- Protects wires where they leave the hollow shaft of a small robot joint.
- Sits in a steel flange: plain hole 9 mm across and 4 mm deep. Behind it an aluminium tube of 8 mm bore begins.
- Ten thin wires, together 3.7 mm across, run through and twist up to 175° each way as the joint turns.
- In front of the flange the next piece may have a hole of only 16 mm.
- Some gear grease may be about.
- It is pushed in by hand before the wires are threaded, and must stay put.
- 6,000 a year.

The wires move at every turn of the joint, so they should touch rubber and never the edges of flange or tube. The bore is 7 mm, smaller than the tube's 8 mm, which puts the rubber in front of the metal edge. It is still nearly twice the bundle's size, so the wires can twist freely. Its mouth is rounded by 0.8 mm.

The plug is 9.4 mm across in a 9 mm hole, and this 0.4 mm of squeeze holds it without glue. It fills the hole's 4 mm depth. A head 12 mm across and 1 mm thick stops it at the flange's face and passes into the 16 mm hole beyond.

NBR stands the grease. Compression moulding suits such a small solid ring, with no undercut to pull from the mould.

The model, in CadQuery:

```python
"""Small tube grommet. Its own z = 0 is the flange's face, under the head; the plug points to -z, into the joint."""

import cadquery as cq

RUBBER_GRIP = 0.4
EDGE = 0.3
GROMMET_WALL = 1
GROMMET_LENGTH = 4

tube, tube_bore = 11, 8
cable_way = tube_bore + 1

outside = cable_way + RUBBER_GRIP

plug = cq.Workplane("XY").circle(outside / 2).extrude(-GROMMET_LENGTH).edges("<Z").chamfer(EDGE)
flange = cq.Workplane("XY").circle((tube + 1) / 2).extrude(GROMMET_WALL)

result = (
    plug.union(flange)
    .faces(">Z").workplane().hole(outside - 2.4)
    .faces(">Z").edges(cq.selectors.RadiusNthSelector(0)).fillet(0.8)
)
```
